A robot's turret turns ±180° on a hollow gearbox full of grease, and the cable trunk rises through the middle. We need the piece that keeps the two apart. It turns with the turret.

Heights count from the turret's machined boss face, 116 mm across:
- A bore of 80 mm runs 13 mm down from that face. Three M5 threads lie on a 98 mm circle, the first at 30°.
- Below, the piece passes through a gear with an 84 mm bore, which turns much faster than it does.
- An 80 mm lip seal stands still in the base between −233 and −223. The web that holds it ends at −239.

The trunk is a 33 mm sleeve that twists and shifts as the turret turns. It must not chafe at either end. Seal speed is under 0.1 m/s, in grease. 400 a year.

The guide is a flanged tube that does three jobs: it centres in the turret, gives the seal a track and leads the cables.

I turn it from thick aluminium 6061-T6 tube, so little of the middle has to be cut away. It is anodised, because the seal runs on it and bare aluminium would wear.

One outside diameter, 79.94 mm, serves both the 80 mm bore and the seal. It leaves 2 mm all round inside the fast gear. The tube reaches down to −241, 2 mm past the web, so the cables never touch the web's edge. It goes in through the seal from above. A 2 mm chamfer at 45° would be too steep for that: it can fold or cut the lip. So the outer edge has a 20° lead-in, 6 mm long, which narrows the end to 75.6 mm. Its corners are rounded, 1 mm at the end and 2 mm where the seal's track begins, and it runs out 1.6 mm below the seal.

The bore is 54 mm, which leaves 10.5 mm round the sleeve for it to shift. Both mouths are opened by smooth radii, 10 mm at the top and 8 mm at the bottom, where the trunk bends over them. Chamfers of that size would miss the need: each leaves two 135° corners, on which the twisting sleeve would chafe.

The flange is 112 mm across and 6 mm thick, inside the machined face, with three 5.5 mm holes. Grease can climb between gear and tube, so the flange is set in liquid sealant and its screws in thread locker.

The part in FreeCAD (millimetres):

```python
"""Cable guide."""

import math

import FreeCAD as App
import Part
from FreeCAD import Vector

CLEAR = {3: 3.4, 4: 4.5, 5: 5.5, 6: 6.6, 8: 9, 10: 11, 12: 13.5, 16: 17.5, 20: 22}


def polar(r, angle):
    return r * math.cos(math.radians(angle)), r * math.sin(math.radians(angle))


def circle_of(d, count, start=0.0):
    return [polar(d / 2, start + 360 * k / count) for k in range(count)]


PILOT_PLAY = 0.06
GUIDE_SPOTS = circle_of(98, 3, 30)
TOOL_PILOT = 80  # ISO 9409-1-125-6-M10, centring bore 80 H7


def rounded(shape, d, level, radius):
    """Fillets the circular edge of diameter d at a level."""
    edges = [e for e in shape.Edges if isinstance(e.Curve, Part.Circle)
             and abs(e.Curve.Radius - d / 2) < 1e-4 and abs(e.Curve.Center.z - level) < 1e-4]
    return shape.makeFillet(radius, edges)


# with radii, and a 20 degree lead-in for the seal
pilot_d = TOOL_PILOT - PILOT_PLAY
lead_in = Part.makeCone(75.57 / 2, pilot_d / 2, 6, Vector(0, 0, -241))
pilot = Part.makeCylinder(pilot_d / 2, 235, Vector(0, 0, -235))
flange = Part.makeCylinder(112 / 2, 5)
flange_edge = Part.makeCone(112 / 2, 110 / 2, 1, Vector(0, 0, 5))
bore = Part.makeCylinder(54 / 2, 249, Vector(0, 0, -242))

part = lead_in.multiFuse([pilot, flange, flange_edge]).removeSplitter().cut(bore)
for d, level, radius in ((pilot_d, -235, 2), (75.57, -241, 1), (54, -241, 8), (54, 6, 10)):
    part = rounded(part, d, level, radius)

holes = [Part.makeCylinder(CLEAR[5] / 2, 8, Vector(x, y, -1)) for x, y in GUIDE_SPOTS]
result = part.cut(holes)
Part.show(result)
```
